This arm piece joins a toy robot's shoulder to its elbow, hides the shoulder joint and props up the robot's front. Datum: the shoulder axis, 33.7 out from the robot's middle plane; x rearward, y up, z outward (mm).

The torso offers a drum of radius 13.5 up to z 5.8, a 14 spigot up to z 9.6 and a split pin of 8.75 with barbs at z 21.5. Five teeth on the drum, at 50° to 130° from x in 20° steps, reach radius 14.4 and z 3.5. A stop lug behind the drum reaches radius 18, from y 0.1 to 3.1. Swing: 70° forward, 20° back. Each step must hold 0.12 N m.

The elbow axis is at (2.7, -26). The forearm's 10.4 post enters from z 27.8 to 17.9, with two sprung barbs and teeth of radius 5.9, also for 20° steps. From 29° below level the forearm swings 39° up and 60° down; its end face lies 8.4 from the elbow axis.

The floor pushes up 8 N at x -15, z 48. The tyre stays 39 from the datum. 100,000 a year.

The floor's push lies about 40 mm outside the spigot, so the shoulder must resist tilting as well as turning. A sleeve runs on the spigot, and a floor at z 19 to 21.3 with a 9 mm eye runs on the pin. Over the 12 mm between them the push becomes about 27 N at the eye. The pin's barbs snap behind that floor.

Guard, sleeve and link are one ABS moulding. The link is hollow, with 1.4 walls, and open toward the body so that the core can draw.

Inside the guard stands a spring finger, 7 wide and 1.5 to 2 thick. A drum tooth lifts it by about half a millimetre between steps, and its notch then lets it rest unstrained. It is laid out for 0.15 N m. Two ribs meet the torso's lug at the ends of the swing.

The elbow eye is 10.6 and 9.5 long, with 18 notches, one every 20°. A lug beside it stops the stretched forearm.

The part in CadQuery (millimetres):

```python
"""Left upper arm. Guard, boss and link in one; z runs outward from the guard's rim."""

import math
import cadquery as cq

DRAFT, CORE_DRAFT = 1.0, 0.6
PLAY = 0.25  # running fits, on the diameter
SEAM = 0.1  # the torso's stop lug begins this far above the shoulder axis
BIG_PIN_D = 9
CLICK = 20
NOTCH_FLANK = 45
RIB_DRAFT = 0.5
SHOULDER = (-63, 74)
ELBOW = (-60.3, 48)
FOREARM_PITCH = 29
SHOULDER_RANGE = (-70, 20)
ELBOW_RANGE = (-39, 60)
DRUM_R = 13.5
SPIGOT_D, SPIGOT_X = 14, 43.3
STOP_LUG_W, STOP_LUG_R, STOP_RIB_T = 3, 18, 2  # behind the drum, between two ribs of the guard
DRUM_TOOTH_R, DRUM_TOOTH_X, SHOULDER_CLICKS = DRUM_R + 0.9, 37.2, range(-60, 21, CLICK)  # on top of the drum, under the guard
GUARD_X, GUARD_TIP_R, FOREARM_X = 33.7, 4.5, 61.5
GUARD = [(24.3, 0), (23.8, 7, 14), (19.5, 14.6, 14), (13.7, 18), (13.2, 19.4, 0.8), (11.7, 19.9), (11.3, 21.3, 0.6), (10, 21.7), (9.75, 28.1, 1), (7.2, 28.1, 0.6), (7, 21.3)]
GUARD_INSIDE = [(22.5, -1), (22.1, 6.5, 12), (18.3, 13.2, 12), (12.3, 16.6), (10.2, 18.4)]
PANEL, PANEL_RISE = [(12, -17), (18.3, -8, 12), (18.3, 6, 20), (17.2, 11.5, 5), (17.4, 15.8, 2.5), (10.5, 21.6, 8)], 0.6  # half its plan
LINK_FRONT, LINK_REAR, LINK_END_R, LINK_WALL, LINK_EDGE = -4.2, 5.6, 7.4, 1.4, 0.7
SLEEVE_Z, SLEEVE_END = 6.2, 19
SHOULDER_FINGER, SHOULDER_FINGER_W = [(13.6, 16.6), (13.75, 0.8), (15.2, 0.8), (15.6, 15.5)], 7  # (radius, z); it holds 0.15 N m
SHOULDER_FINGER_AT = 90 - (SHOULDER_CLICKS[0] + SHOULDER_CLICKS[-1]) / 2
LINK_OUTER = (24, FOREARM_X - GUARD_X - 0.2)  # z of the outer face: at the shoulder before 0.5 is taken off, and at the elbow
LINK_OPEN_SIDE = [(0, 11.6), (-11, 11.6), (-21, 16), (-40, 16)]
FOREARM = [(-46, 14.2, 12), (-38, 14.7, 12.3), (-30, 14.4, 12.3), (-21, 12.9, 11.7), (-13, 10.4, 10.7), (-8.4, 8.4, 9.6)]
ELBOW_BARB = 9.9
ELBOW_STOP_R, ELBOW_STOP_T, ELBOW_STOP_Z = 11, 3.2, LINK_OUTER[1] - 4.5
ELBOW_EYE_D = 10.6
ELBOW_NOTCH_R = 5.9
ELBOW_FLANK = 40
FRONT = "XZ"  # sketch (x, z); its normal points down
SIDE = "YZ"  # sketch (y, z); its normal points rearward


def tan(degrees):
    return math.tan(math.radians(degrees))


def outline(corners, inset=0.0, z=0.0):
    """A closed outline through corners (x, y) or (x, y, radius), moved inward by inset."""
    points = [cq.Vector(c[0], c[1], z) for c in corners]
    if sum(a.cross(b).z for a, b in zip(points, points[1:] + points[:1])) < 0:
        return outline(corners[::-1], inset, z)
    runs = []
    for k, (point, corner) in enumerate(zip(points, corners)):
        come, go = (point - points[k - 1]).normalized(), (points[(k + 1) % len(points)] - point).normalized()
        turn = math.atan2(come.cross(go).z, come.dot(go))
        inward = cq.Vector(-come.y - go.y, come.x + go.x, 0).normalized()
        point = point + inward * (inset / math.cos(turn / 2))
        radius = max(corner[2] - math.copysign(1, turn) * inset, 0.2) if len(corner) > 2 and corner[2] else 0
        reach = radius * abs(math.tan(turn / 2))
        runs.append((point - come * reach, point + inward * math.copysign(radius / math.cos(turn / 2) - radius, turn), point + go * reach, radius))
    edges = []
    for k, (start, middle, end, radius) in enumerate(runs):
        if radius:
            edges.append(cq.Edge.makeThreePointArc(start, middle, end))
        edges.append(cq.Edge.makeLine(end, runs[(k + 1) % len(runs)][0]))
    return cq.Wire.assembleEdges(edges)


def both_sides(half):
    """Corners of a symmetric outline from those of its right half."""
    return half + [(-c[0], *c[1:]) for c in half[::-1] if c[0]]


def rectangle(x0, x1, y0, y1, r=0):
    return [(x0, y0, r), (x1, y0, r), (x1, y1, r), (x0, y1, r)]


def prism(corners, z0, z1, draft=DRAFT, inset=0.0, on="XY"):
    """The outline at z0, extruded to z1 and narrowing on its way."""
    base = outline(corners, inset, z0)
    if draft:
        solid = cq.Solid.makeLoft([base, outline(corners, inset + abs(z1 - z0) * tan(draft), z1)], True)
    else:
        solid = cq.Solid.extrudeLinear(base, [], cq.Vector(0, 0, z1 - z0))
    return cq.Workplane(obj=solid.moved(cq.Location(cq.Plane.named(on))))


def peg(at, d, z0, z1, draft=CORE_DRAFT):
    """A round of diameter d at z0 that narrows toward z1."""
    base, up, length = cq.Vector(*at, z0), cq.Vector(0, 0, 1), z1 - z0
    if draft:
        return cq.Workplane(obj=cq.Solid.makeCone(d / 2, d / 2 - length * tan(draft), length, base, up))
    return cq.Workplane(obj=cq.Solid.makeCylinder(d / 2, length, base, up))


def turned(corners, inset=0.0):
    """The outline (radius, z) revolved about z."""
    profile = outline(corners, inset).moved(cq.Location(cq.Plane.named(FRONT)))
    return cq.Workplane(obj=cq.Solid.revolve(profile, [], 360.0, cq.Vector(0, 0, 0), cq.Vector(0, 0, 1)))


def spin(body, angle):
    return body.rotate((0, 0, 0), (0, 0, 1), angle)


def notch(r, depth, angle, z0, z1, flank=NOTCH_FLANK, draft=0):
    """A V along z at that angle. Its point lies at radius r, and it opens over depth: outward if that is positive."""
    half = abs(depth) * tan(flank)
    return spin(prism([(r, 0), (r + depth, half), (r + depth, -half)], z0, z1, draft), angle)


def finger(view, width):
    """A spring finger along z from its side view (radius, z), whose first two corners are its root and its tip."""
    root, tip = view[0][1], view[1][1]
    return prism(view, -width, width, 0, on=FRONT).intersect(prism(rectangle(0, 30, -width / 2, width / 2), root, tip, RIB_DRAFT))


def pin_eye(d, mouth, end):
    """A cored bore that narrows to d at its end, with its lead-in."""
    way, r = math.copysign(1, end - mouth), d / 2 + abs(end - mouth) * tan(CORE_DRAFT)
    return turned([(0, mouth - way), (r + 0.5, mouth - way), (r + 0.5, mouth), (r - 0.6 * tan(CORE_DRAFT), mouth + 0.6 * way), (d / 2, end), (0, end)])


ELBOW_AT = (ELBOW[0] - SHOULDER[0], ELBOW[1] - SHOULDER[1])
ELBOW_SLEEVE_Z = FOREARM_X - GUARD_X - ELBOW_BARB + 0.15
ELBOW_STOP = rectangle(LINK_END_R - 0.8, ELBOW_STOP_R, 0, ELBOW_STOP_T)  # a lug that the stretched forearm meets
ELBOW_STOP_ANGLE = 180 + FOREARM_PITCH + ELBOW_RANGE[1] + math.degrees(math.acos(-FOREARM[-1][0] / ELBOW_STOP_R))


def link_form(inset, low=None):
    """The link from shoulder to elbow, splayed outward; its plan, cut by its front view."""
    bar = prism(rectangle(LINK_FRONT, LINK_REAR, ELBOW_AT[1], -3), 0, 30, CORE_DRAFT, inset - 0.2)
    end = peg(ELBOW_AT, 2 * (LINK_END_R - inset + 0.2), 0, 30)
    view = [*(LINK_OPEN_SIDE if low is None else [(0, low), (-40, low)]), (-40, LINK_OUTER[1] - inset), (-18.5, LINK_OUTER[1] - inset), (-7.4, LINK_OUTER[0] - 0.5 - inset), (0, LINK_OUTER[0] - 0.5 - inset)]
    link = bar.union(end).intersect(prism(view, -20, 20, 0, on=SIDE))
    if inset:
        return link
    outside = link.faces().filter(lambda f: f.normalAt().z > 0.8).edges()
    return outside.filter(lambda e: e.geomType() != "LINE" or abs(e.tangentAt(0.5).x) < 0.5).fillet(LINK_EDGE)


def guard_cut():
    """The guard is open toward the elbow, between two rounded tips."""
    view = [(-8, -2), (-8, -0.6), (-16.6, 1.2, GUARD_TIP_R), (-15.8, 9, 10), (-13, 14.5, 10), (-8.6, 19.5), (-8.4, 22), (-32, 22), (-32, -2)]
    return prism(view, -30, 30, 0, on=SIDE).cut(peg((0, 0), 2 * GUARD[5][0] + 0.5, 15, 30, 2))


def guard_room():
    return turned([*GUARD_INSIDE, (0, GUARD_INSIDE[-1][1]), (0, -1)])


floor = GUARD[-1][1]
guard = [*GUARD, (0, floor), (0, 0)]
panel = turned([*GUARD[:4], (GUARD[5][0], GUARD[3][1]), (GUARD[5][0], 0)], -PANEL_RISE).intersect(
    prism(both_sides(PANEL), 1, 20, 3).cut(peg((0, 0), 2 * GUARD[3][0] - 0.4, 0, 30, 0))
)
arm = turned(guard).union(panel).cut(guard_room()).cut(guard_cut())

link_room = link_form(LINK_WALL, 2).cut(turned([(0, 0), (8, 0), (8, GUARD_INSIDE[-1][1]), (9.2, GUARD_INSIDE[-1][1]), (9.6, 30), (0, 30)]))
arm = (
    arm.union(link_form(0).cut(peg((0, 0), 16.4, 0, 30, 0)))
    .cut(link_room)
    .union(peg((0, 0), SPIGOT_D + PLAY + 2 * LINK_WALL, SLEEVE_Z, SLEEVE_END, -DRAFT))
    .union(peg(ELBOW_AT, 2 * ELBOW_NOTCH_R + 2, ELBOW_SLEEVE_Z, LINK_OUTER[1] - 0.5, -CORE_DRAFT))
)

for limit, faces in zip(SHOULDER_RANGE, ((STOP_LUG_W, STOP_LUG_W + STOP_RIB_T), (-STOP_RIB_T, 0))):  # stop ribs
    stop = prism(rectangle(STOP_LUG_R - 2.6, 25, *(SEAM + y for y in faces)), 1.5, 19, -RIB_DRAFT, 0.04)
    arm = arm.union(spin(stop, -limit).intersect(turned([*GUARD[:4], (0, 18), (0, 0)], 0.6)))

elbow_stop = spin(prism(ELBOW_STOP, ELBOW_STOP_Z, LINK_OUTER[1] - 0.4), ELBOW_STOP_ANGLE).translate((*ELBOW_AT, 0))
arm = (
    arm.union(spin(finger(SHOULDER_FINGER, SHOULDER_FINGER_W), SHOULDER_FINGER_AT))
    .cut(notch(DRUM_TOOTH_R, -1, SHOULDER_FINGER_AT, DRUM_TOOTH_X - GUARD_X + 0.2, 0.7))
    .union(elbow_stop)
    .cut(pin_eye(SPIGOT_D + PLAY - 2 * (SLEEVE_END - SPIGOT_X + GUARD_X) * tan(CORE_DRAFT), SLEEVE_Z, SLEEVE_END))
    .cut(pin_eye(BIG_PIN_D, SLEEVE_END, floor))
)

flutes = [notch(ELBOW_NOTCH_R, -0.9, 90 + FOREARM_PITCH + a, ELBOW_SLEEVE_Z, LINK_OUTER[1], flank=ELBOW_FLANK, draft=-RIB_DRAFT) for a in range(0, 360, CLICK)]
for bore in (pin_eye(ELBOW_EYE_D, LINK_OUTER[1], ELBOW_SLEEVE_Z), *flutes):
    arm = arm.cut(bore.translate((*ELBOW_AT, 0)))

result = arm
```
